We need the end terminal of a toy's three-cell AA battery: 300,000 a year. It stands upright against the end wall of the battery bay and joins one cell to a soldered lead.

Datum: bay floor, middle of the terminal.

- Slot in the bay's ribs: 12 mm wide, 0.3 mm thick, 3 mm high from the floor, in ABS.
- Opening in the floor below: 3.4 × 1.2 mm, through a 1.6 mm floor. The lead is soldered underneath.
- Cell axis: 7.2 mm up. One copy touches the cell's 5.1 mm positive button; the other carries a soldered spring of 4.5 mm diameter.
- The door closes the bay 14.7 mm up; its tabs reach down to 13.35 mm.

The cell presses with up to 6 N, and the wall backs the terminal. Current is 0.5 A running and 1 A at the start. It is pushed in by hand from above and must stay put when cells are changed. Expect damp rooms and the odd leaking cell.

A flat terminal is enough, because the bay wall takes the cell's 6 N. I stamp it from 0.3 mm DC01 strip, which fills the slot, and plate it with nickel against damp and for soldering.

The plate is 11.7 mm wide and 12 mm high, so it covers both the button and the spring around the axis at 7.2 mm and stays 1.35 mm under the door's tabs. Near the foot each edge has a barb. Across the barbs it measures 12.2 mm, so each bites 0.1 mm into the 12 mm slot. Below them the edges taper to 11.5 mm, which leads the plate in.

A tag 3 mm wide and 5 mm long passes through the floor and stands 3.4 mm below it. Its 1.2 mm hole takes the lead before soldering. Beside the hole 1.8 × 0.3 = 0.54 mm² of steel remains, or 1.9 A/mm² at 1 A. The tag's tips and the top corners are rounded to 0.5 mm.

The model, in CadQuery:

```python
"""Single contact."""

import cadquery as cq

CONTACT_T = 0.3
CONTACT_HIGH = 12
SINGLE_WIDE = 12
TAG_WIDE, TAG_LONG, TAG_HOLE, BARB = 3, 5, 1.2, 0.1


def contact_blank():
    """In the flat: x across the bay, y up from its floor. Both edges have a barb; a single contact has a tag, which passes through the floor."""
    half = SINGLE_WIDE / 2
    edge = [(half - 0.25, 0), (half + BARB, 1.9), (half - 0.15, 2.1), (half - 0.15, CONTACT_HIGH)]
    tag = [(TAG_WIDE / 2, -TAG_LONG), (TAG_WIDE / 2, 0)]
    right = [*tag, *edge]
    return [*right, *[(-x, y) for x, y in reversed(right)]]


result = (
    cq.Workplane("XY")
    .polyline(contact_blank())
    .close()
    .extrude(CONTACT_T)
    .edges("|Z")
    .edges("<Y or >Y")
    .fillet(0.5)
    .faces(">Z")
    .workplane(origin=(0, 1.5 - TAG_LONG, CONTACT_T))
    .hole(TAG_HOLE)
)
```
